This shaft carries the magnet, the bearings and the encoder of a 200 W servo motor, and drives a clamped pulley. From the mounting face, rearward positive, the 14 h6 end starts at -30, and a pulley with a 1 mm chamfer must stop clear of a fixed cover at -2.2. A 6202 bearing (15 mm bore) sits from 1 to 12 and locates the shaft both ways; a 6000 (10 mm bore) sits from 57 to 65. A brittle ring magnet, 19.7 mm in the bore and 25.1 outside, lies from 19.5 to 47.5 and is put on from the rear. An encoder hub of 6 H7 bore slides on between 71 and 80.2, held by an M3 set screw at 73.5. Loads are 245 N sideways at -25, 74 N of thrust either way and 1.91 N m, at up to 5000 rpm; 60,000 shafts a year.

Bending is greatest at the front bearing: 245 N × 31.5 mm on 15 mm gives 23 MPa, so plain C45 is enough. Everything is round but one flat, so the shaft is turned from bar, and its seats are ground between centres.

The magnet's core is part of the shaft, which spares a pressed sleeve and its runout. At 19.5 mm it leaves a 0.1 mm glue line, since steel grows with heat and the magnet doesn't. A disc of 21.4 × 2 mm stops the magnet, and metal can be taken from it, and from the core's free end, for balance.

The front bearing lies between a 19 mm collar and a circlip groove of 14.3 mm. The 15 mm journal runs on to -3.5, where its shoulder meets the pulley's chamfer and stops its face 0.4 mm before the cover. Undercuts 1.3 mm wide let the wheel run out at the ground shoulders.

The stub is 5.99 mm, for a sliding fit, and its flat keeps the set screw's burr out of the hub's bore.

The part in build123d (millimetres):

```python
"""Shaft."""

import math
from build123d import *

SHAFT_D = 14
TIP_Z = -30
STEP_Z = -3.5  # the shaft's shoulder stops a pulley with a 1 mm chamfer clear of the fixed cover
LEAD_IN = 0.3
FRONT_BEARING = (15, 35, 11)  # 6202
REAR_BEARING = (10, 26, 8)  # 6000
FRONT_BEARING_Z = 1
REAR_BEARING_Z = 57
SHOULDER_Z = FRONT_BEARING_Z + FRONT_BEARING[2]
CIRCLIP_GROOVE_D = 14.3
CIRCLIP_GROOVE_W = 1.1
STACK_Z = 19.5
LAMINATION_T = 0.5
LAMINATIONS = 56
STACK_L = LAMINATIONS * LAMINATION_T
STACK_END_Z = STACK_Z + STACK_L
COLLAR_D = 19
MAGNET_STOP = (21.4, 2)  # diameter, width; with the core's free end, it is where the rotor is balanced
CORE_D = 19.5  # the rotor's core is turned as part of the shaft
CORE_END_Z = STACK_END_Z + 1.5
NECK_D = 13
TAIL_D = 9.6
TAIL_Z = 66
STUB_D = 5.99
STUB_Z = 70
STUB_FLAT = (2.5, 5)  # from the axis, length; the poles are magnetised to it
SHAFT_END_Z = 79.5
UNDERCUT = (1.3, 0.2)  # width and depth at each ground shoulder
CENTRE_HOLE = 3
MAGNET_D = 25.1
HUB_SCREW_Z = 73.5  # its set screw bears on the stub's flat
UP = (Align.CENTER, Align.CENTER, Align.MIN)


def slope(angle):
    return math.tan(math.radians(angle))


def section(*points):
    """Half the section of a round feature, from corners (diameter, z) or (diameter, z, corner radius)."""
    with BuildSketch(Plane.XZ) as half:
        Polygon(*[(d / 2, z) for d, z, *_ in points], align=None)
        for d, z, radius in (point for point in points if len(point) == 3):
            fillet(half.vertices().sort_by_distance((d / 2, z))[0], radius)
    return half.sketch


def ring(bore, outside, thickness):
    with BuildPart() as part:
        Cylinder(outside / 2, thickness, align=UP)
        Hole(bore / 2)
    return part.part


MAGNET_STOP_Z = STACK_Z - MAGNET_STOP[1]
SHAFT_STEPS = {
    "end": (SHAFT_D, TIP_Z, STEP_Z),
    "front journal": (FRONT_BEARING[0], STEP_Z, SHOULDER_Z),
    "collar": (COLLAR_D, SHOULDER_Z, MAGNET_STOP_Z),
    "magnet stop": (MAGNET_STOP[0], MAGNET_STOP_Z, STACK_Z),
    "core": (CORE_D, STACK_Z, CORE_END_Z),
    "neck": (NECK_D, CORE_END_Z, REAR_BEARING_Z),
    "rear journal": (REAR_BEARING[0], REAR_BEARING_Z, TAIL_Z),
    "tail": (TAIL_D, TAIL_Z, STUB_Z),
    "stub": (STUB_D, STUB_Z, SHAFT_END_Z),
}
SHAFT_CHAMFERS = {"end": 0.5, "front journal": 0.4, "magnet stop": 0.2, "rear journal": 0.2}
SHAFT_GROOVES = {
    "circlip": (CIRCLIP_GROOVE_D, FRONT_BEARING_Z - CIRCLIP_GROOVE_W, CIRCLIP_GROOVE_W),
    "front journal": (FRONT_BEARING[0] - 2 * UNDERCUT[1], SHOULDER_Z - UNDERCUT[0], UNDERCUT[0]),
    "core": (CORE_D - 2 * UNDERCUT[1], STACK_Z, UNDERCUT[0]),
    "rear journal": (REAR_BEARING[0] - 2 * UNDERCUT[1], REAR_BEARING_Z, UNDERCUT[0]),
}


def shaft_outline(stock=()):
    """Corners (diameter, z) from tip to encoder; stock gives the steps that are left larger, and by how much."""
    corners = []
    for name, (d, start, end) in SHAFT_STEPS.items():
        more = dict(stock).get(name, 0)
        edge = SHAFT_CHAMFERS.get(name, LEAD_IN)
        corners += [(d - 2 * edge, start), (d + more, start + edge + more / 2)] if start <= MAGNET_STOP_Z else [(d + more, start)]
        corners += [(d + more, end - edge - more / 2), (d - 2 * edge, end)] if start >= MAGNET_STOP_Z else [(d + more, end)]
    return list(dict.fromkeys((round(d, 3), round(z, 3)) for d, z in corners))


centre = CENTRE_HOLE / 2 / slope(30)
with BuildPart() as shaft:
    revolve(section((0, TIP_Z + centre), (CENTRE_HOLE, TIP_Z), *shaft_outline(), (CENTRE_HOLE, SHAFT_END_Z), (0, SHAFT_END_Z - centre)), Axis.Z)
    for root, z, width in SHAFT_GROOVES.values():
        with Locations((0, 0, z)):
            add(ring(root, MAGNET_D, width), mode=Mode.SUBTRACT)
    with Locations((STUB_FLAT[0], 0, HUB_SCREW_Z)):
        Box(STUB_D, STUB_D, STUB_FLAT[1], align=(Align.MIN, Align.CENTER, Align.CENTER), mode=Mode.SUBTRACT)

result = shaft.part
```
